A demolition robot's sheet-steel hood is held at its rear by two screws. Each needs a firm point to screw into, standing on a steel ledge inside the hood.

Datum: the ledge's top is z = 0, the machine's rear face is x = 0, and x is positive outward.
- The ledge is flat from x = −79 to x = −9, where its bend begins.
- The hood's inner face passes through x = −10.2, z = 23.5, and leans inward by 14.5° as it rises.
- There an M8 screw, 12 mm long, comes in square to the hood, which is 2 mm thick.
- An electrical cabinet's back stands at x = −51.
- The hood weighs under 10 kg and is knocked by rubble and handling.
- Needed: 300 a year.

The screw point lies only 23.5 mm above the ledge, so a short upright plate reaches it without a bent bracket. I cut it by laser from 12 mm S355 and weld its foot to the ledge. Twelve millimetres leaves 2 mm of steel on each side of an M8 thread tapped into the plate's edge.

The foot runs from x = −39 to x = −10. That keeps it 1 mm short of the ledge's bend and 12 mm from the cabinet. The outer edge has a 24 mm pad cut at the hood's own 14.5°, so the sheet lies flat when the screw is tightened.

The thread is 14 mm deep. The screw enters 10 mm after passing the hood, so it cannot bottom. Behind the drilled hole the plate still has about 10 mm of steel.

The part in CadQuery (millimetres):

```python
"""Rear hood post. Here y is up: the brief's x = 0 (rear face) lies at x = 683, and its z = 0 (ledge's top) at y = 548."""

import cadquery as cq

PITCH = {8: 1.25}
TUB_REAR = 683
LEDGE_Z = 548
HOOD_T, HOOD_TOP = 2, 709
HOOD_PROFILE = ((345, 490), (349, 658), (440, 703), (500, HOOD_TOP), (640, 706), (696, 490))
HOOD_SCREW_Z = 572
POST_T = 12


def tapped_hole(plane, d, depth):
    """A blind tapped hole down from y = 0 of the plane, drilled three pitches deeper."""
    core, drilled = (d - PITCH[d]) / 2, depth + 3 * PITCH[d]
    return (
        cq.Workplane(plane)
        .polyline([(0, 0), (d / 2, 0), (d / 2, -depth), (core, -depth), (core, -drilled), (0, -drilled - 0.6 * core)])
        .close()
        .revolve(360, (0, 0), (0, 1))
    )


def hood_seat():
    """Where the screw meets the hood's sloping rear face: the point and the outward normal."""
    (x0, z0), (x1, z1) = HOOD_PROFILE[-2:]
    x = x0 + (x1 - x0) * (HOOD_SCREW_Z - z0) / (z1 - z0)
    return cq.Vector(x, HOOD_SCREW_Z, 0), cq.Vector(z0 - z1, x1 - x0, 0).normalized()


def post(at, normal, foot, rest):
    """An upright plate with a tapped pad that meets a cover at the point at; x is outward, y up."""
    across = cq.Vector(-normal.y, normal.x, 0)
    along = across * 12
    low, high = at - along, at + along
    pad = cq.Plane(origin=at.toTuple(), xDir=across.toTuple(), normal=(0, 0, -1))
    return (
        cq.Workplane("XY")
        .polyline([*foot, (low.x, low.y), (high.x, high.y), *rest])
        .close()
        .extrude(POST_T / 2, both=True)
        .cut(tapped_hole(pad, 8, 14))
    )


def make_rear_hood_post():
    outer, inner = TUB_REAR - 10, 644
    point, normal = hood_seat()
    at = point - normal * HOOD_T
    return post(at, normal, [(inner, LEDGE_Z), (outer, LEDGE_Z)], [(inner, at.y + 10)])


result = make_rear_hood_post()
```
